Needed: the outer half of a two-piece track sprocket, 6,000 a year. It carries the outer row of teeth and takes the screw that holds the wheel together. Axial positions count outward from the track's inner edge.

- The track has a window for the teeth from 28.6 to 33.8 mm; 20 teeth, 7.6 mm pitch, knuckles of 1.4 mm radius.
- Horns on the track sweep the space beyond 17 mm radius between 9.5 and 25.5 mm.
- The inner half offers a seat at 11.6 mm, inside a round recess 14.4 mm across and 2 mm deep. Two opposite dogs, 2 mm wide, cross the recess from 4.6 mm radius outward. They stand in line with two of the inner half's teeth, and face the flats of the nose.
- A metal nose, 8 mm across with flats 6 mm apart, ends at 16.2 mm. It is tapped M3.
- The screw is M3 x 8 with a captive washer, 9 x 0.8 mm, tightened to 330 N. It must clamp both halves, not the nose.
- Torque 0.24 N m. Grit gets in.

The screw's pull has to go through the plastic, so the socket's floor lies at 16.5 mm, 0.3 mm beyond the nose. The floor is 2.2 mm thick. The M3 x 8 screw then engages 4.7 mm of thread, and its 9 mm washer spreads 330 N over 54 mm², which is 6 MPa on the ABS. An 11 mm recess lets the washer and a key in from outside.

Round the socket's mouth a spigot of 7.12 mm radius centres the part in the inner half. Two slots, 2.02 mm wide, take the dogs and set the teeth in phase.

Ten spokes arch from the hub out to the rim and keep clear of the horns. Their draft narrows them from 2.4 mm at the hub's back to 1.2 mm at the rim's front. The gaps between them let grit out, and the mould's halves meet there without side cores. The teeth are 2.9 mm wide, with about 1.1 mm free on each side in the track's window. The hub is cored to walls of about 1.8 mm, but round the socket, save at the small core behind each flat, they stay 3 mm thick or more, and may sink there.

CAD program (FreeCAD, mm):

```python
"""Sprocket spider, the wheel's outer half. The dish is the inner half; the coupling is the metal piece whose nose enters both, and whose shoulder backs the dish."""

import math
import FreeCAD as App
import Part
from FreeCAD import Vector

PITCH = 7.6
TRACK_IN = 53.5
TEETH = 20
PITCH_R = PITCH / 2 / math.sin(math.pi / TEETH)
M3_CLEAR = 3.4
COUPLING_X = 39
COUPLING_L = 20.5
NOSE_D, NOSE_FLATS, NOSE_L = 8, 6, 10.2
WALL, ROOT_R = 1.8, 0.5  # of all the wheel mouldings; the radius in their inside corners
TIP_R, TIP_FILLET, SEAT_R, FLANK = 26.1, 0.7, 1.55, 38
OUTER_RIM = (29.7, 32.6)
RIM_R = 22
DISH_HUB_Z = COUPLING_X + COUPLING_L - TRACK_IN
CROWN_Z, GROOVE, SPIGOT_L = 13.6, (5.8, 7.2), 2  # the dish's crown is cored, and takes the spider's hub as a spigot
SPLIT_Z = CROWN_Z - SPIGOT_L
SOCKET_PLAY, SOCKET_DRAFT, SOCKET_LEAD_IN, SPIGOT_PLAY = 0.08, 0.6, 0.3, 0.08
DOG_W, DOG_FROM, DOG_PLAY = 2, 4.6, 0.02  # two dogs on the dish enter slots in the spider, and keep both rows of teeth in phase
CORE_AT, CORE_D = 5.2, 1.7
HUB_R, HUB_Z, HUB_BACK_Z, HUB_LAND_R, RECESS_R = 10.7, 27.6, 21, 8.2, 5.5
CLAMP_GAP = 0.3  # the nose ends short of the socket's floor, so the screw clamps both halves on the coupling's shoulder
SOCKET_END_Z = DISH_HUB_Z + NOSE_L + CLAMP_GAP
SCREW_SEAT_Z = SOCKET_END_Z + 2.2
SPOKES, SPOKE_W, SPOKE_R, SPOKE_BACK_Z = 10, 2.4, 17.2, 28
BAND_R, BAND_H, RIVET_R, RIVET_D = 19, 0.4, 20.4, 1.2
ORIGIN, UP = Vector(0, 0, 0), Vector(0, 0, 1)


def polar(shape, count):
    """Copies of the shape, evenly spaced around the z axis."""
    return [shape.rotated(ORIGIN, UP, i * 360 / count) for i in range(count)]


def round_roots(points):
    """A wheel's section from its counter-clockwise (radius, z) points. Rounds the inside corners, but for those of its shallow steps."""
    corners = [Vector(r, 0, z) for r, z in points]
    path = []
    for previous, corner, following in zip(corners[-1:] + corners[:-1], corners, corners[1:] + corners[:1]):
        before, after = corner - previous, following - corner
        shortest = min(before.Length, after.Length)
        before.normalize()
        after.normalize()
        if before.x * after.z - before.z * after.x < -0.7 and shortest > 2.4 * ROOT_R:
            half = before.getAngle(after) / 2
            trim = ROOT_R * math.tan(half)
            inward = after - before
            inward.normalize()
            middle = corner + inward * (ROOT_R / math.cos(half) - ROOT_R)
            path.append((corner - before * trim, middle, corner + after * trim))
        else:
            path.append((corner,))
    edges = []
    for here, following in zip(path, path[1:] + path[:1]):
        if len(here) == 3:
            edges.append(Part.Arc(*here).toShape())
        edges.append(Part.LineSegment(here[-1], following[0]).toShape())
    return Part.Face(Part.Wire(edges))


def toothed_rim(z, height):
    """The ring of teeth, one of them on the x axis."""
    lean = math.radians(FLANK)
    along = Vector(math.cos(lean), math.sin(lean), 0)
    across = Vector(-math.sin(lean), math.cos(lean), 0)
    # One side of a gap that opens along x: seat, flank and rounded tip
    touch = Vector(PITCH_R, 0, 0) + across * SEAT_R
    start = touch + across * TIP_FILLET
    reach = start.dot(along)
    run = -reach + math.sqrt(reach ** 2 - start.dot(start) + (TIP_R - TIP_FILLET) ** 2)
    centre = start + along * run
    flank_end = touch + along * run
    tip = centre * (TIP_R / (TIP_R - TIP_FILLET))
    bulge = (tip - centre) + (flank_end - centre)
    bulge.normalize()
    side = [tip, centre + bulge * TIP_FILLET, flank_end, touch]
    other_side = [Vector(p.x, -p.y, 0) for p in side]
    seat = Vector(PITCH_R - SEAT_R, 0, 0)
    tooth_top = Vector(TIP_R * math.cos(math.pi / TEETH), TIP_R * math.sin(math.pi / TEETH), 0)

    edges = []
    for i in range(TEETH):
        turn = App.Rotation(UP, (i + 0.5) * 360 / TEETH)
        next_turn = App.Rotation(UP, (i + 1.5) * 360 / TEETH)
        a = [turn.multVec(p) for p in other_side]
        b = [turn.multVec(p) for p in side]
        edges += [
            Part.Arc(a[0], a[1], a[2]).toShape(),
            Part.LineSegment(a[2], a[3]).toShape(),
            Part.Arc(a[3], turn.multVec(seat), b[3]).toShape(),
            Part.LineSegment(b[3], b[2]).toShape(),
            Part.Arc(b[2], b[1], b[0]).toShape(),
            Part.Arc(b[0], turn.multVec(tooth_top), next_turn.multVec(other_side[0])).toShape(),
        ]
    rim = Part.Face(Part.Wire(edges)).extrude(Vector(0, 0, height))
    rim = rim.cut(Part.makeCylinder(RIM_R - 0.5, height + 2, Vector(0, 0, -1)))
    return rim.translated(Vector(0, 0, z))


def nose_socket(z, lead_in=0):
    """The outline at that height of the coupling's nose with play; its flats back up the clamp."""
    grow = (SOCKET_END_Z - z) * math.tan(math.radians(SOCKET_DRAFT)) + lead_in
    r = (NOSE_D + SOCKET_PLAY) / 2 + grow
    x = (NOSE_FLATS + SOCKET_PLAY) / 2 + grow
    y = math.sqrt(r ** 2 - x ** 2)
    return Part.Wire([
        Part.Arc(Vector(x, y, z), Vector(0, r, z), Vector(-x, y, z)).toShape(),
        Part.LineSegment(Vector(-x, y, z), Vector(-x, -y, z)).toShape(),
        Part.Arc(Vector(-x, -y, z), Vector(0, -r, z), Vector(x, -y, z)).toShape(),
        Part.LineSegment(Vector(x, -y, z), Vector(x, y, z)).toShape(),
    ])


back, front = OUTER_RIM
spigot_r = GROOVE[1] - SPIGOT_PLAY

# Spokes, arched from the rim down to the hub
spoke_top = SPOKE_W / 2 - (front - HUB_BACK_Z) / math.tan(math.radians(87))
spoke = Part.Face(Part.makePolygon([
    Vector(0, -SPOKE_W / 2, HUB_BACK_Z), Vector(0, SPOKE_W / 2, HUB_BACK_Z),
    Vector(0, spoke_top, front), Vector(0, -spoke_top, front), Vector(0, -SPOKE_W / 2, HUB_BACK_Z),
])).extrude(Vector(BAND_R, 0, 0))
arch_start = Vector(SPOKE_R + 1, 0, front - 0.3)
arch_end = Vector(HUB_R - 1, 0, HUB_Z - 1)
chord = arch_end - arch_start
sagitta = 10 - math.sqrt(10 ** 2 - (chord.Length / 2) ** 2)
arch_middle = (arch_start + arch_end) * 0.5 + Vector(chord.z, 0, -chord.x) * (sagitta / chord.Length)
outline = Part.makePolygon([
    arch_end, Vector(HUB_R - 1, 0, HUB_BACK_Z), Vector(HUB_R, 0, HUB_BACK_Z),
    Vector(SPOKE_R, 0, SPOKE_BACK_Z), Vector(SPOKE_R + 1, 0, SPOKE_BACK_Z), arch_start,
])
arch = Part.Arc(arch_start, arch_middle, arch_end).toShape()
spoke = spoke.common(Part.Face(Part.Wire(outline.Edges + [arch])).revolve(ORIGIN, UP, 360))

# Cored hub with its spigot, and the rim with its raised band
hub = round_roots([
    (M3_CLEAR / 2, SPLIT_Z), (spigot_r - SOCKET_LEAD_IN, SPLIT_Z), (spigot_r, SPLIT_Z + SOCKET_LEAD_IN),
    (spigot_r + 0.2, HUB_Z - WALL), (HUB_R - WALL, HUB_Z - WALL), (HUB_R - WALL + 0.1, HUB_BACK_Z), (HUB_R, HUB_BACK_Z),
    (HUB_R - 0.15, HUB_Z - 0.2), (HUB_LAND_R, HUB_Z - 0.2), (HUB_LAND_R, HUB_Z), (RECESS_R + 0.15, HUB_Z),
    (RECESS_R, SCREW_SEAT_Z), (M3_CLEAR / 2, SCREW_SEAT_Z),
]).revolve(ORIGIN, UP, 360)
band = round_roots([
    (SPOKE_R, SPOKE_BACK_Z), (BAND_R, SPOKE_BACK_Z), (BAND_R + 0.2, back), (RIM_R, back), (RIM_R, front + BAND_H), (BAND_R, front + BAND_H),
    (BAND_R, front), (SPOKE_R + 0.15, front),
]).revolve(ORIGIN, UP, 360)
rivet = Part.makeCone(RIVET_D / 2, RIVET_D / 3, BAND_H, Vector(RIVET_R, 0, front + BAND_H))
spider = hub.multiFuse([band, toothed_rim(back, front - back)] + polar(spoke, SPOKES) + polar(rivet, TEETH)).removeSplitter()

socket = Part.makeLoft([
    nose_socket(SOCKET_END_Z),
    nose_socket(SPLIT_Z + SOCKET_LEAD_IN),
    nose_socket(SPLIT_Z, SOCKET_LEAD_IN),
], True, True)
spider = spider.cut(socket)

# Slots for the dish's dogs, and a core above each, where the wall behind the flat is thick
slot = Part.makeBox(spigot_r, DOG_W + DOG_PLAY, SPIGOT_L + CLAMP_GAP,
                    Vector(DOG_FROM - CLAMP_GAP, -(DOG_W + DOG_PLAY) / 2, SPLIT_Z))
core = Part.makeCone(CORE_D / 2, CORE_D / 2 - 0.1, SOCKET_END_Z - SPLIT_Z, Vector(CORE_AT, 0, SPLIT_Z))
for tool in polar(slot, 2) + polar(core, 2):
    spider = spider.cut(tool)

result = spider
Part.show(result)
```
